A breaker's cable clamp is a live steel cage that slides forward as its screw is tightened. Seen through the cable mouth, it needs an insulating cover that moves with it.

Distances run along the cage's travel, from the middle of the fixed contact plate, rear negative.

- Cage: 15 wide, from +7.2 to -14.0, with a 2 mm strap at the rear. It slides 9.65 mm forward.
- Cable opening in the cage: 11 wide, from -1 to -12, rear corners rounded to 3 mm.
- The case's cable mouth ends at -12, level with the open strap.
- Between cage and case there is 1.15 mm on the mouth's side. This room runs from +18.5 to -18.1. Behind the open cage, the case is also free to 1.2 mm below the cage's rim, as far as -15.5.
- With the cage closed, no 25 mm² cable, about 6 mm thick, may slip in behind it.
- No fasteners; put on sideways, across the cage's travel, before the case is closed.
- Insulating, flame retardant. 400,000 a year.

With only 1.15 mm of room, the shutter is a 0.8 mm plate. Two ribs, 1 mm high and 21.4 mm apart, straddle the 21.2 mm cage, so the cage carries it along both ways without a fastener.

The plate is as wide as the cage, 15 mm, and covers its rim. Its hole is 11 mm wide with 3 mm corners, like the opening in the cage, so the cable still enters freely.

Behind the strap an apron goes on for 3.8 mm. Without it, a closed cage would leave 9.65 - 2 = 7.65 mm of open mouth behind the strap, enough for a 25 mm² cable to be pushed in and never be clamped. With it, 3.85 mm remains.

Glass-filled flame-retardant PA6 keeps so thin a plate stiff. Both ribs stand on one face, so a simple two-part injection mould makes it.

The part in CadQuery (millimetres):

```python
"""Shutter. Rides on the cage between two ribs: it covers the live rim, and its apron shuts the mouth behind the cage."""

import cadquery as cq

PLAY = 0.2
CAGE_W = 15
CAGE_T = 2
CAGE_R = 3
CAGE_NUT = 6
CAGE_OPEN = 11
CAGE_IN, CAGE_NUT_Z = CAGE_W - 2 * CAGE_T, 1 + PLAY
SHUTTER_T, SHUTTER_RIB, APRON = 0.8, 1, 3.8

front, back = CAGE_NUT_Z + CAGE_NUT + 0.1, -1 - CAGE_OPEN - CAGE_T - 0.1
low, high = back + 0.1 - APRON, front + SHUTTER_RIB

window = (
    cq.Workplane("XY", origin=(0, back + CAGE_T - 0.1, 0))
    .box(CAGE_IN, CAGE_OPEN + CAGE_R, SHUTTER_T, centered=(True, False, False))
    .edges("|Z")
    .fillet(CAGE_R)
)
ribs = (
    cq.Workplane("XY")
    .pushPoints([(0, front + SHUTTER_RIB / 2), (0, back - SHUTTER_RIB / 2)])
    .rect(CAGE_W, SHUTTER_RIB)
    .extrude(-SHUTTER_RIB)
)
shutter = (
    cq.Workplane("XY", origin=(0, low, 0))
    .box(CAGE_W, high - low, SHUTTER_T, centered=(True, False, False))
    .cut(window)
    .union(ribs)
)

result = shutter
```
